The mains parts of a bench slide stainer go outside its wet body, in an enclosure on the back. Datum: x from the machine's middle, height from the bench, depth from the rear wall's flat PVC face, which closes the enclosure's open side.

- Wall: 2.3 mm pilots for 2.9 tapping screws at x ±100, heights 21.5 and 145.5.
- Room: x ±170, heights 15 to 150, 80 deep.
- Supply: 127 x 76 x 30, lying lengthwise, M3 threads on 115.6 x 64.8.
- Mains inlet at the +x end: body 27 across the depth, 47 high, 24 long; M3 screws 40 apart across the depth. Plugging takes up to 50 N.
- 12 V leads leave at the -x end, against the wall, through a slip-in grommet 10 deep, spanning heights 28.5 to 36.
- One M4 earth terminal.

Spills may run down the wall above. We need 400 a year.

Mains under possible drips calls for an earthed metal shell. I laser-cut and fold it from 1.5 mm 5052-H32 aluminium, which bends at a radius of one thickness.

The wall closes the front, so the box is a back with four sides, 306 wide, 113 high and 67 deep. Flanges of 9 mm above and below carry four 3.5 mm holes over the wall's pilots. With the 30 mm supply on the back, about 35 mm stays free in front of it for wires. Some 54 mm lies between the supply and the inlet's rear.

The inlet's opening is 27.6 x 47.6, 0.3 clear all round. The top laps over the end walls, so a spill runs off instead of into their seams. The grommet's notch is open toward the wall, so the wired grommet slides in before the box is hung.

Folding from one blank leaves reliefs of about 3 mm open at all eight corners. I accept the lower four. Left open, the upper four would let a spill in over the mains, and so would a bare joint between the flanges and the wall. So before the box is hung, the wall side of the upper and end flanges gets a 3 mm bead of neutral-cure silicone. On the upper flange it runs below the screw holes, so that water creeping in behind a screw's head is stopped too. Once the box hangs, the four upper reliefs are filled with the same, and the two at the wall join the beads. The 0.3 mm seams under the top's ends are filled as well, since a clinging drop could creep in there. All of it cures before the mains is connected. The lower flange stays bare, so that the box can drain. Whoever takes the box down has to cut the silicone and lay it anew.

The part in FreeCAD (millimetres):

```python
"""Power box. z is the height from the bench; the wall's face is y = 2, and the depth runs from it toward -y."""

import FreeCAD as App
import Part
from FreeCAD import Vector

X = Vector(1, 0, 0)
Y = Vector(0, 1, 0)
XY = App.Placement()
YZ = App.Placement(Vector(0, 0, 0), App.Rotation(Vector(1, 1, 1), 120))  # x along y, y along z
REAR_Y = 2
CLEAR = {2.9: 3.4, 3: 3.4, 3.5: 4, 4: 4.5, 4.2: 4.8}
SHEET = 1.5
BOX_X, BOX_Y, BOX_Z, BOX_FLANGE, FLANGE_HOLE = 153, -65, (27, 140), 9, 3.5
BOX_WALLS, BOX_SEAM = (BOX_Y + 2 * SHEET + 0.5, REAR_Y - 2 * SHEET - 0.5), 0.3  # all eight corners stay open at their reliefs; silicone fills the upper four and the seams under the top
BOX_SCREWS = [(x, z) for z in (BOX_Z[1] + 5.5, BOX_Z[0] - 5.5) for x in (-100, 100)]
SUPPLY_AT = (11, 79)
SUPPLY_HOLES = (115.6, 64.8)
EARTH_AT, INLET_AT, INLET_BODY, INLET_HOLES = (115, 105), (-31, 98), (27, 47), 40
DUCT_Y = -9
DUCT_Z = (21, 35)


def block(x0, x1, y0, y1, z0, z1):
    return Part.makeBox(x1 - x0, y1 - y0, z1 - z0, Vector(x0, y0, z0))


def holes(points, way, d, depth):
    return [Part.makeCylinder(d / 2, depth, Vector(*p), way) for p in points]


def fold(place, t, start, end, *points):
    """A strip with square bends from start to end along the place's z axis; points lie on its middle, the inner radius is t."""
    middle = [Vector(u, v, start) for u, v in points]
    normal = Vector(0, 0, 1)
    edges = []
    # up one side of the strip and back down the other, each with the cap at its far end
    for path in (middle, middle[::-1]):
        ways = [(q - p).normalize() for p, q in zip(path, path[1:])]
        sides = [normal.cross(way) * (t / 2) for way in ways]
        at = path[0] + sides[0]
        for i, corner in enumerate(path[1:-1]):
            a, b = ways[i], ways[i + 1]
            centre = corner + (b - a) * (1.5 * t)
            bend_start = corner - a * (1.5 * t) + sides[i]
            bend_end = corner + b * (1.5 * t) + sides[i + 1]
            bend_middle = centre + (a - b).normalize() * (bend_start - centre).Length
            edges.append(Part.LineSegment(at, bend_start).toShape())
            edges.append(Part.Arc(bend_start, bend_middle, bend_end).toShape())
            at = bend_end
        edges.append(Part.LineSegment(at, path[-1] + sides[-1]).toShape())
        edges.append(Part.LineSegment(path[-1] + sides[-1], path[-1] - sides[-1]).toShape())
    strip = Part.Face(Part.Wire(edges)).extrude(normal * (end - start))
    strip.Placement = place
    return strip


def supply_screws():
    return [(SUPPLY_AT[0] + u * SUPPLY_HOLES[0], BOX_Y, SUPPLY_AT[1] + v * SUPPLY_HOLES[1]) for u in (-0.5, 0.5) for v in (-0.5, 0.5)]


t, (z0, z1) = SHEET, BOX_Z
back, face, end = BOX_Y + t / 2, REAR_Y - t / 2, BOX_X - t / 2
sheets = [
    fold(YZ, t, 2 * t - BOX_X, BOX_X - 2 * t, (face, z1 + BOX_FLANGE), (face, z1 - t / 2), (back, z1 - t / 2),
         (back, z0 + t / 2), (face, z0 + t / 2), (face, z0 - BOX_FLANGE)),
    fold(XY, t, z0 + 2 * t, z1 - 2 * t, (-BOX_X - BOX_FLANGE + 1, face), (-end, face), (-end, back),
         (end, back), (end, face), (BOX_X + BOX_FLANGE - 1, face)),
    fold(YZ, t, -BOX_X, BOX_X, (face, z1 + BOX_FLANGE), (face, z1 - t / 2), (BOX_WALLS[0], z1 - t / 2)),  # the top laps the ends and sheds spills
    block(-BOX_X, BOX_X, *BOX_WALLS, z0, z0 + t),
]
for x in (-BOX_X, BOX_X - t):
    sheets.append(block(x, x + t, *BOX_WALLS, z0 + t + BOX_SEAM, z1 - t - BOX_SEAM))
box = sheets[0].multiFuse(sheets[1:]).removeSplitter()

cuts = [block(-BOX_X - BOX_FLANGE, t - BOX_X, DUCT_Y + 1, REAR_Y, z0 + t, DUCT_Z[1] + 1)]
cuts += holes([(x, REAR_Y, z) for x, z in BOX_SCREWS], -Y, FLANGE_HOLE, t)
cuts += holes(supply_screws(), Y, CLEAR[3], t)
cuts += holes([(EARTH_AT[0], BOX_Y, EARTH_AT[1])], Y, CLEAR[4], t)
inlet_y, inlet_z = INLET_AT
half_y, half_z = INLET_BODY[0] / 2 + 0.3, INLET_BODY[1] / 2 + 0.3
cuts.append(block(BOX_X - t, BOX_X, inlet_y - half_y, inlet_y + half_y, inlet_z - half_z, inlet_z + half_z))
cuts += holes([(BOX_X, inlet_y + u * INLET_HOLES, inlet_z) for u in (-0.5, 0.5)], -X, CLEAR[3], t)

result = box.cut(cuts).removeSplitter()
Part.show(result)
```
